We need 2,000 a year of an arm that carries one motor and one landing leg of a camera drone. Measured from the aircraft's centre, its root lies between two hub plates 10 mm apart, which end at radius 77 and have M3 bolts at 44 and 71; clamping rings grip it from 90 to 110, the leg is clamped underneath at 120 and 157 with a 3 mm peg pointing up at 138, and the motor stands on top at 370 with M3 threads 12.5 mm either side along the arm and a 4 mm shaft end that sticks out 0.5 mm below. The motor's leads, a bundle 6.6 mm across, must reach the hub protected and come out sideways near radius 84, and a hard landing pushes the foot up with 124 N at radius 277.

The landing decides the section. At the outer hub bolt the foot's push has a lever of 277 − 71 = 206 mm, so the arm sees 25.5 N m just where bolt holes weaken it. The plates fix the height at 10 mm, which leaves the wall and the alloy to choose. In 6061-T6, at 240 MPa, a square tube with a 1 mm wall goes fully plastic there at 22 N m. With 1.5 mm it holds 29.4. A 2 mm wall would leave a 6 mm bore, too small for the leads, while 1.5 leaves 7.

The tube is sawn to 354 mm, from radius 36 to 20 mm past the motor, then milled and drilled. The leads enter from below through a 19 x 7 mm slot 38 mm inboard of the motor and leave through an equal slot in the side at radius 84. The upper wall has a 6 mm relief for the shaft end. The lower wall has a 3.2 mm hole for the leg's peg.

The part in OpenSCAD (millimetres):

```openscad
// Short arm. x runs outward from the root, which lies at radius 36; z = 0 is the tube's middle and the motor stands on top.

$fn = 96;
eps = 0.01;

M3_CLEAR = 3.2;
ARM = 10;
ARM_CORNER = 0.5;
SHORT_WALL = 1.5;  // the short arms carry the legs
SHORT_R = 370;
ARM_ROOT = 36;  // radius of the root
ARM_TIP = 20;  // length beyond the motor
ARM_BOLT_R = [44, 71];  // radii of the hub bolts
LEAD_SLOT_L = 19;
LEAD_SLOT_W = 7.2;
LEAD_IN = 38;  // slot underneath, from the motor
LEAD_OUT_R = 84;  // slot in the side at the hub
SHAFT_RELIEF = 6;
PEG_R = 138;
MOTOR_HOLES_X = 25;

// No wider than the tube's bore.
function lead_slot_w(wall) = min(LEAD_SLOT_W, ARM - 2 * wall);

module slot(l, w) {
    hull()
        for (s = [-1, 1])
            translate([s * (l - w) / 2, 0])
                circle(d = w);
}

module arm(motor_r, wall) {
    motor_x = motor_r - ARM_ROOT;
    length = motor_x + ARM_TIP;
    bore = ARM - 2 * wall;

    difference() {
        rotate([90, 0, 90])
            linear_extrude(length)
                offset(r = ARM_CORNER)
                    offset(delta = -ARM_CORNER)
                        square(ARM, center = true);

        translate([-eps, -bore / 2, -bore / 2])
            cube([length + 2 * eps, bore, bore]);

        for (x = [for (r = ARM_BOLT_R) r - ARM_ROOT,
                  for (s = [-1, 1]) motor_x + s * MOTOR_HOLES_X / 2])
            translate([x, 0, 0])
                cylinder(d = M3_CLEAR, h = ARM + 2 * eps, center = true);

        translate([motor_x, 0, 0])
            cylinder(d = SHAFT_RELIEF, h = ARM);

        translate([motor_x - LEAD_IN, 0, -ARM])
            linear_extrude(ARM)
                slot(LEAD_SLOT_L, lead_slot_w(wall));

        translate([LEAD_OUT_R - ARM_ROOT, 0, 0])
            rotate([-90, 0, 0])
                linear_extrude(ARM)
                    slot(LEAD_SLOT_L, lead_slot_w(wall));
    }
}

difference() {
    arm(SHORT_R, SHORT_WALL);
    translate([PEG_R - ARM_ROOT, 0, -ARM])
        cylinder(d = M3_CLEAR, h = ARM);
}
```
